- Each long side of a welded table stand has two of these, one low and one high, tying its legs together. One design serves both heights.
- Datum: midway between the legs, on the rail's underside.
- Legs: 50 x 50 mm steel tubes with centres at x = ±640; the rail joins their facing sides.
- Low position: a 40 x 40 mm cross tube meets the inner flank at x = 0, level with the underside. A 12 mm plate under each leg also runs under the rail, as far in as x = ±455, and carries a caster at x = ±480.
- Load: while the table is wheeled, each leg presses down with 450 N; an uneven floor may double this.
- Indoors; the finished stand is painted as one.
- 120 a year.

Wheeling the table is the hard case. Each leg's load acts 160 mm outside its caster, so the low rail carries 450 x 0.16 = 72 N·m along its middle. A 40 x 40 x 2 mm tube has a section modulus of about 3.5 cm³, which gives 21 MPa, or twice that on an uneven floor. S235 has ample reserve.

The 40 mm height matches the cross tube, so that joint is flush above and below, and the rail is narrower than the legs, which leaves room for a weld on each side. At 1230 mm it just fills the space between them.

The rail is sawn square from stock tube. Welding shuts both ends, so a 5 mm hole in the underside lets hot air out. It sits at mid-length, clear of the caster plates.

The part in FreeCAD (millimetres):

```python
"""Long stand rail. Rail between the legs of the loading table."""

import FreeCAD as App
import Part
from FreeCAD import Vector

VENT_D = 5  # in a tube that is welded shut
STAND_TUBE = 50
STAND_WALL = 2
LONG_STAND = 1280
LONG_STAND_RAIL = Vector(LONG_STAND - STAND_TUBE, 40, 40)


def pad(length, wide, high, radius, middle):
    bar = Part.makeBox(length, wide, high, Vector(-length / 2, -wide / 2, middle - high / 2))
    corners = [e for e in bar.Edges if e.BoundBox.XLength > length / 2]
    return bar.makeFillet(radius, corners)


def box_tube(size, wall, radius=None):
    """Hollow section: cold-formed steel has corners of two walls' radius, an extrusion sharper ones."""
    outside = pad(size.x, size.y, size.z, radius or 2 * wall, size.z / 2)
    inside = pad(size.x, size.y - 2 * wall, size.z - 2 * wall, radius or wall, size.z / 2)
    return outside.cut(inside)


def vented_tube(size, wall):
    """Steel tube that welding shuts at both ends, with a vent in its underside."""
    vent = Part.makeCylinder(VENT_D / 2, size.z / 2)
    return box_tube(size, wall).cut(vent)


result = vented_tube(LONG_STAND_RAIL, STAND_WALL)
Part.show(result)
```
